A drone's 11.7 kg battery slides straight down into its bay. At one end it needs a guide that also carries half its weight, locks it, and frees it by thumb without tools.

Measure x from the pack's middle, outward, and z from the top of the side beam. The pack ends at x = 120. An upright groove in that end is 34 mm wide with its floor at x = 112. It closes at z = +27, where the pack sits down, and flares 3.5 mm a side over its lowest 15 mm. The groove's floor has a pocket 22 mm wide and 3.5 deep, from z = +4.4 to +15.

The beam's inner face is at x = 140. Its top has M4 threads at x = 149 and 170, on the groove's centre line. The floor plate is at z = -60.

Allow 143 N down on the seat and 115 N up on the lock. Damp, dusty, several changes a day; 120 a year.

Guide, seat, spring and lever can be one piece if the process allows undercuts, so I print it in PA12 powder, which also bends many times without cracking.

A rail 33.4 mm wide fills the groove with 0.3 mm a side. Its top tapers to catch the pack's flared mouth. A foot on the beam takes the two screws.

A leaf 20 mm wide and 4 thick stands in a slot in the rail, rooted near the bottom. Its barb reaches 2.5 mm into the pack's pocket. The upper side slopes, so the pack pushes it back on the way down. The lower side is square, so 115 N of lift can't cam it open. Over about 45 mm of leaf that deflection strains the nylon by 0.7%.

Above the leaf the seat runs on unbroken as a bridge 11 mm deep, so the weight never rests on the spring. The leaf's lever comes out beneath this bridge, where a thumb reaches it.

The model, in FreeCAD:

```python
"""Battery latch."""

import math
import FreeCAD as App
import Part
from FreeCAD import Vector

ARM_Z = 610
FRAME_H = 60
FLOOR_Z, DECK_Z = ARM_Z - FRAME_H / 2, ARM_Z + FRAME_H / 2
BEAM_IN = 140
BEAM_OUT = 180
BEAM_ROWS = (149, 170)
PACK_L = 240
GROOVE_W, GROOVE_X, GROOVE_TOP, GUIDE_FOOT = 34, 112, 667, 6
PACK_LEAD = (3.5, 15)
CATCH_Z, BARB, LEAF = 645, 2.5, (20, 4)  # the latch of a pack: height, catch, width and thickness of its leaf
SEAT_BRIDGE = (124, 11)  # the pack's seat runs unbroken over the leaf: its outer edge and its depth
CLEAR = {3: 3.4, 4: 4.5, 5: 5.5, 6: 6.6, 8: 9}
X, Y, Z = Vector(1, 0, 0), Vector(0, 1, 0), Vector(0, 0, 1)


def outline(corners):
    """A closed wire through corners (x, y) or (x, y, radius)."""
    spots = [Vector(c[0], c[1], 0) for c in corners]
    runs = []
    for k, corner in enumerate(corners):
        here = spots[k]
        radius = corner[2] if len(corner) > 2 else 0
        if not radius:
            runs.append((here, None, here))
            continue
        back = (spots[k - 1] - here).normalize()
        on = (spots[(k + 1) % len(spots)] - here).normalize()
        half = back.getAngle(on) / 2
        reach = radius / math.tan(half)
        middle = here + (back + on).normalize() * (radius / math.sin(half) - radius)
        runs.append((here + back * reach, middle, here + on * reach))
    edges = []
    for (start, middle, end), after in zip(runs, runs[1:] + runs[:1]):
        if middle is not None:
            edges.append(Part.Arc(start, middle, end).toShape())
        if (after[0] - end).Length > 1e-6:
            edges.append(Part.LineSegment(end, after[0]).toShape())
    return Part.Wire(edges)


def rect(x0, x1, y0, y1):
    return [(x0, y0), (x1, y0), (x1, y1), (x0, y1)]


def both_sides(half):
    """An outline that is symmetric about x = 0, from its right half."""
    return list(half) + [(-c[0], *c[1:]) for c in reversed(half)]


# sketches in (x, y), (y, z) and (x, z)
ACROSS = {"Z": App.Rotation(), "X": App.Rotation(Vector(1, 1, 1), 120), "Y": App.Rotation(X, 90)}


def prism(corners, start, end, axis="Z"):
    """Extrudes an outline along an axis from start to end."""
    along = {"X": X, "Y": Y, "Z": Z}[axis]
    face = Part.Face(outline(corners))
    face.Placement = App.Placement(along * start, ACROSS[axis])
    return face.extrude(along * (end - start))


def holes(d, spots, along, depth):
    """Round holes from each spot along a direction."""
    return [Part.makeCylinder(d / 2, depth, spot, along) for spot in spots]


GUIDE_FACE, GUIDE_HALF, GUIDE_END = GROOVE_X + 0.3, GROOVE_W / 2 - 0.3, FLOOR_Z + 6


def make_battery_guide():
    """At the +x end of a pack, with y = 0 in the middle of its groove. The top of the side beam lies at z = DECK_Z = 640."""
    top, wing, flare, taper = DECK_Z + GUIDE_FOOT, PACK_L / 2 + 0.6, PACK_LEAD[0], GROOVE_TOP - PACK_LEAD[1]
    guide = prism(both_sides([(GUIDE_HALF, GUIDE_END), (GUIDE_HALF, taper), (GUIDE_HALF - flare, GROOVE_TOP)]), GUIDE_FACE, BEAM_IN - 0.2, "X")
    guide = guide.cut(prism([(GUIDE_FACE, taper), (GUIDE_FACE + flare, GROOVE_TOP), (GUIDE_FACE, GROOVE_TOP)], -GUIDE_HALF, GUIDE_HALF, "Y"))
    guide = guide.fuse(prism([(wing, DECK_Z), (BEAM_OUT - 2, DECK_Z), (BEAM_OUT - 2, top), (PACK_L / 2 + 12, GROOVE_TOP), (wing + flare, GROOVE_TOP), (wing, taper)], -23, 23, "Y")).removeSplitter()
    guide = guide.cut(prism(rect(BEAM_IN - 0.2, BEAM_OUT, -18, 18), top, GROOVE_TOP))
    guide = guide.cut(prism(rect(GUIDE_FACE + 3, BEAM_IN, 3 - GUIDE_HALF, GUIDE_HALF - 3), GUIDE_END, taper - 2))
    guide = guide.cut(holes(CLEAR[4], [Vector(x, 0, DECK_Z) for x in BEAM_ROWS], Z, GUIDE_FOOT))
    return guide.removeSplitter()


def make_battery_latch():
    """A guide with a leaf whose square barb locks the pack. Its lever comes out under the pack's seat, and a thumb on it lets go."""
    (width, thick), root, pad, tip = LEAF, GUIDE_END + 10, GROOVE_TOP - 3, GROOVE_X - BARB
    (edge, depth), slot = SEAT_BRIDGE, width / 2 + 1.5
    top = GROOVE_TOP - depth - 2
    latch = make_battery_guide()
    latch = latch.fuse(prism(rect(GUIDE_FACE, BEAM_IN - 0.2, -GUIDE_HALF, GUIDE_HALF), GUIDE_END, root)).removeSplitter()
    latch = latch.cut(prism([(GUIDE_FACE, root), (BEAM_IN, root), (BEAM_IN, GROOVE_TOP), (edge, GROOVE_TOP), (edge, GROOVE_TOP - depth, 2), (GUIDE_FACE, GROOVE_TOP - depth)], -slot, slot, "Y"))
    latch = latch.fuse(prism([(GUIDE_FACE, root), (GUIDE_FACE + thick + 2, root), (GUIDE_FACE + thick, root + 4), (GUIDE_FACE + thick, top - 5, 2), (edge + 5, top - 5, 4), (edge + 9, pad - 5, 2), (BEAM_IN - 1, pad - 5, 1),
                              (BEAM_IN - 1, pad, 2), (edge + 5, pad, 2), (edge + 2, top, 2), (GUIDE_FACE, top), (tip, CATCH_Z + 2), (tip, CATCH_Z), (GUIDE_FACE, CATCH_Z)], -width / 2, width / 2, "Y"))
    return latch.removeSplitter()


result = make_battery_latch()
Part.show(result)
```
